- This plate guides 56 steel balls, each 8 mm and 2.1 g, that shut the uncovered cells of a vacuum gripper.
- Datum: centre of the underside, z up. Cells lie on a 7 × 8 grid, 39 mm apart in x and 40 in y, centred.
- It lies in a recess of 266 × 316, R14. Spacers fix its thickness at 8 mm.
- Above: a sealed ledge 8 mm wide, and twelve 12 mm posts at x = 0, ±107 and y = ±40, ±120. A 5.4 mm spacer passes through it under each post.
- Below: a retainer 2 mm away, where each open ball rests with its centre at z = 0.26. Its air slots run along x, 20 long. A sponge gasket fills the 2 mm and parts the cells; its windows leave at least 22 × 26 free round each cell's centre.
- Function: a ball stays open at 28 Nl/min and shuts at about 40. A shut cell that seals late must open again, at a leak of no more than 5 Nl/min.
- Load: up to 75 kPa upward. 120 a year; no budget for a mould.

Without a mould, I mill the plate from acetal, which drills cleanly and doesn't rust.

Each ball runs in an 8.3 mm pocket, 6 deep. The drill's 118° point leaves a cone round a 5 mm hole. The ball would touch that cone at 4.1 mm, inside the hole, so it seats on the hole's edge. I drill pocket and hole in one clamping, so that guide and seat share one axis, and leave no burr on the edge. The ball lifts 3.6 mm to reach it, and its 21 mN open it again at about 1 kPa.

A slot 15 × 5.5 mm, 5.5 deep, leads air past the open ball. Its length and the ball's lifting flow need a test. A 0.8 mm bleed in the slot's floor, 5.5 mm from the centre, stays clear of the ball and passes about 4.8 Nl/min.

Between posts 107 mm apart, a strip sees 0.075 × 107² / 8 = 107 N·mm per mm. Through a row of pockets that gives about 13 MPa. Holes of 6.2 mm clear the spacers.

CAD program (CadQuery, mm):

```python
"""Valve carrier."""

import math
import cadquery as cq

LEAD_IN = 0.5
POINT = 0.3  # height of a 118 degree drill's point, by its diameter
CELL_COLUMNS = 7
CELL_ROWS = 8
CELL_PITCH_X = 39
CELL_PITCH_Y = 40
CELLS = [((i - (CELL_COLUMNS - 1) / 2) * CELL_PITCH_X, (j - (CELL_ROWS - 1) / 2) * CELL_PITCH_Y) for j in range(CELL_ROWS) for i in range(CELL_COLUMNS)]
RECESS_W, RECESS_L, RECESS_R, RECESS_PLAY = 266, 316, 14, 0.6  # takes carrier, retainer and gaskets
CARRIER_T = 8
POCKET_D = 8.3
POCKET_DEEP = 6
SEAT_D = 5
BYPASS_W, BYPASS_L, BYPASS_DEEP = 5.5, 15, 5.5  # slots that lead air past an open ball
BLEED_D, BLEED_AT = 0.8, 5.5  # 4.8 Nl/min pass a shut ball, so that a cell which seals late opens again
BLEEDS = [(x - math.copysign(BLEED_AT, x), y) for x, y in CELLS]
SPACER_BORE = 6.2
POST_XS = (-107, 0, 107)
POST_YS = (-120, -40, 40, 120)
POSTS = [(x, y) for y in POST_YS for x in POST_XS]


def drilled(d, depth):
    """A blind hole with its drill's point."""
    return (
        cq.Workplane("XZ")
        .polyline([(0, 0), (d / 2, 0), (d / 2, depth), (0, depth + POINT * d)])
        .close()
        .revolve(360, (0, 0), (0, 1))
        .val()
    )


INSERT_W, INSERT_L, INSERT_R = RECESS_W - 2 * RECESS_PLAY, RECESS_L - 2 * RECESS_PLAY, RECESS_R

pocket = drilled(POCKET_D, POCKET_DEEP)  # guides the ball, which seats where the point's cone meets the hole

carrier = (
    cq.Workplane("XY")
    .rect(INSERT_W, INSERT_L)
    .extrude(CARRIER_T)
    .edges("|Z")
    .fillet(INSERT_R)
    .pushPoints(POSTS)
    .circle(SPACER_BORE / 2)
    .cutBlind(CARRIER_T)
    .faces("<Z")
    .edges(cq.selectors.RadiusNthSelector(0))
    .chamfer(LEAD_IN)
    .pushPoints(CELLS)
    .circle(SEAT_D / 2)
    .cutBlind(CARRIER_T)
    .pushPoints(BLEEDS)
    .circle(BLEED_D / 2)
    .cutBlind(CARRIER_T)
    .pushPoints(CELLS)
    .eachpoint(lambda loc: pocket.moved(loc), combine="cut")
    .pushPoints(CELLS)
    .slot2D(BYPASS_L, BYPASS_W)
    .cutBlind(BYPASS_DEEP)
)

result = carrier
```
